Please design the gear that keeps two gripper jaws in step. Each jaw has a rack of module 0.8 with a 20 degree pressure angle. The racks' reference lines lie 10.0 mm to each side of the gear's axis. With the jaws closed, a tooth gap of each rack stands exactly opposite the other's, on a line through that axis.

Heights are from the slot's floor: the rack teeth reach from 3.2 to 8.5 mm, a steel disc below ends at 3.0 mm, and the cover's boss above begins at 9.1 mm. The gear turns on an 8 mm journal, with a stock bronze bush, 10 mm outside and 6 mm long, pressed into it. The round pocket is 23 mm wide.

It turns 358 degrees and back at about 200 rpm, greased. Should one jaw jam, the teeth carry 393 N. Backlash must be small. 400 pieces a year.

Two identical gaps straight opposite each other call for an even number of teeth. At module 0.8 a radius of 10.0 mm would suit 25, so I take 24 and shift the profile by +0.5. The pitch radius of 9.6 mm plus 0.4 mm of shift meets both racks, and the shift thickens the tooth roots.

The tips reach 21.6 mm across, 0.7 mm clear of the pocket all round. A width of 6 mm leaves 0.05 mm of play above and below.

The racks cover about 5.2 mm of that width. A jammed jaw stresses the root with 393 / (5.2 × 0.8 × 0.4) = 236 N/mm², which suits case-hardened 16MnCr5. The blank is turned, hobbed on its bore, hardened, then ground in the bore and on both faces. The teeth are cut 0.03 mm thinner for backlash.

The 10 mm bore has a 0.5 mm chamfer at both ends to lead the bush in, and leaves 4 mm of rim under the teeth.

The model, in build123d:

```python
"""Pinion. Its lower face is at z = 0, which stands 3.05 mm above the slot's floor."""

import math
from build123d import *

BUSH_D = 10
MODULE, TEETH, SHIFT, PRESSURE_ANGLE, BACKLASH = 0.8, 24, 0.5, 20, 0.03
PITCH_R = MODULE * TEETH / 2
PINION_TIP_R = PITCH_R + (1 + SHIFT) * MODULE
PINION_W = 6


def section(points):
    """A half section of (diameter, z) points, to revolve about z."""
    with BuildSketch(Plane.XZ) as sketch:
        Polygon(*[(d / 2, z) for d, z in points], align=None)
    return sketch.sketch


def solid_section(outline):
    return section([(0, outline[0][1]), *outline, (0, outline[-1][1])])


alpha = math.radians(PRESSURE_ANGLE)
base, root, tip = PITCH_R * math.cos(alpha), PINION_TIP_R - 2.25 * MODULE, PINION_TIP_R
half = ((math.pi / 2 + 2 * SHIFT * math.tan(alpha)) * MODULE - BACKLASH) / (2 * PITCH_R) + math.tan(alpha) - alpha
rolls = [k / 5 * math.sqrt((tip / base) ** 2 - 1) for k in range(6)]
flank = [(base * math.hypot(1, t), half - t + math.atan(t)) for t in rolls]
lower, upper = ([(r * math.cos(a), s * r * math.sin(a)) for r, a in flank] for s in (-1, 1))
with BuildPart() as pinion:
    with BuildSketch() as tooth:
        with BuildLine():
            Spline(*lower)
            ThreePointArc(lower[-1], (tip, 0), upper[-1])
            Spline(*upper)
            Polyline(upper[0], (0, 0), lower[0])
        make_face()
        with PolarLocations(0, TEETH):
            add(tooth.face())
        Circle(root)
    extrude(amount=PINION_W)
    revolve(solid_section([(BUSH_D + 1, 0), (BUSH_D, 0.5), (BUSH_D, PINION_W - 0.5), (BUSH_D + 1, PINION_W)]), Axis.Z, mode=Mode.SUBTRACT)

result = pinion.part
```
